Two of these posts hold the upright electrical panel in the cabinet of a wire-laying machine, one near each end.

Measure up from the top of the cabinet's floor, a 2 mm steel sheet on which the post stands. The panel lies flat against the post and has 6.6 mm holes at 68 and 488 mm. Beside the post runs a frame rail of mild steel tube. Its upright face is 20 mm from the line of those holes and spans 543 to 623 mm; stay below its top. Floor and rail belong to the welded frame.

Panel and equipment weigh 20 kg, so each post carries 100 N, acting about 60 mm in front of it. The place is dry. We need 60 a year.

The floor is only 2 mm thick and can't hold a post upright by itself. The post therefore also leans on the frame rail and is welded to both.

That suggests plain flat bar in weldable S235, 40 x 10 mm. With the holes on its middle line, half the width is the 20 mm to the rail, so the bar's edge touches without a bracket. At 608 mm long it laps the rail by 65 mm and ends 15 mm below its top.

The panel's pull bends the bar about its thin side: 100 N x 65 mm / 667 mm³ = 10 MPa, which is little for this steel. The 10 mm also gives an M6 thread ten turns, so the panel needs no nuts behind it. Sawing and two tapped holes make the whole part.

The model, in build123d:

```python
"""Panel post."""

from itertools import product as combinations
from build123d import *

PITCH = {3: 0.5, 4: 0.7, 5: 0.8, 6: 1, 8: 1.25, 10: 1.5, 12: 1.75, 20: 2.5}  # ISO metric coarse
SHEET = 2
TUBE = 80
Z_LEG = 170
Z_FLOOR = Z_LEG + TUBE
MULLION_W = 40
MULLION_T = 10
PANEL_POST_TOP = 860
PANEL_SCREW_Z = (320, 740)
UP = Rot(0, 0, 0)
FRONT = Rot(90, 0, 0)


def both(size, about=0):
    return (about - size, about + size)


def spots(x, y, z, way=UP):
    """Places at every combination of x, y and z (numbers or lists), with their z axis along way."""
    return [Pos(*point) * way for point in combinations(*(v if hasattr(v, "__iter__") else [v] for v in (x, y, z)))]


def lifted(places, height):
    return [place * Pos(0, 0, height) for place in places]


def slab(x, y, z, mode=Mode.ADD):
    """A box between limits."""
    with Locations((min(x), min(y), min(z))):
        Box(*(max(v) - min(v) for v in (x, y, z)), align=Align.MIN, mode=mode)


def barrel(diameter, z, places=(UP,), mode=Mode.ADD):
    """Cylinders between limits along the z of each place."""
    with Locations(*lifted(places, min(z))):
        Cylinder(diameter / 2, max(z) - min(z), align=(Align.CENTER, Align.CENTER, Align.MIN), mode=mode)


def drill(diameter, places, depth):
    barrel(diameter, (-depth, 0), places, Mode.SUBTRACT)


def tap(size, places, depth, blind=False):
    """Threads at their major diameter; a blind one has three pitches of core hole below."""
    drill(size, places, depth)
    if blind:
        drill(size - PITCH[size], places, depth + 3 * PITCH[size])


with BuildPart() as post:
    slab(both(MULLION_W / 2), (0, MULLION_T), (0, PANEL_POST_TOP - Z_FLOOR - SHEET))
    tap(6, spots(0, 0, [z - Z_FLOOR - SHEET for z in PANEL_SCREW_Z], FRONT), MULLION_T)

result = post.part
```
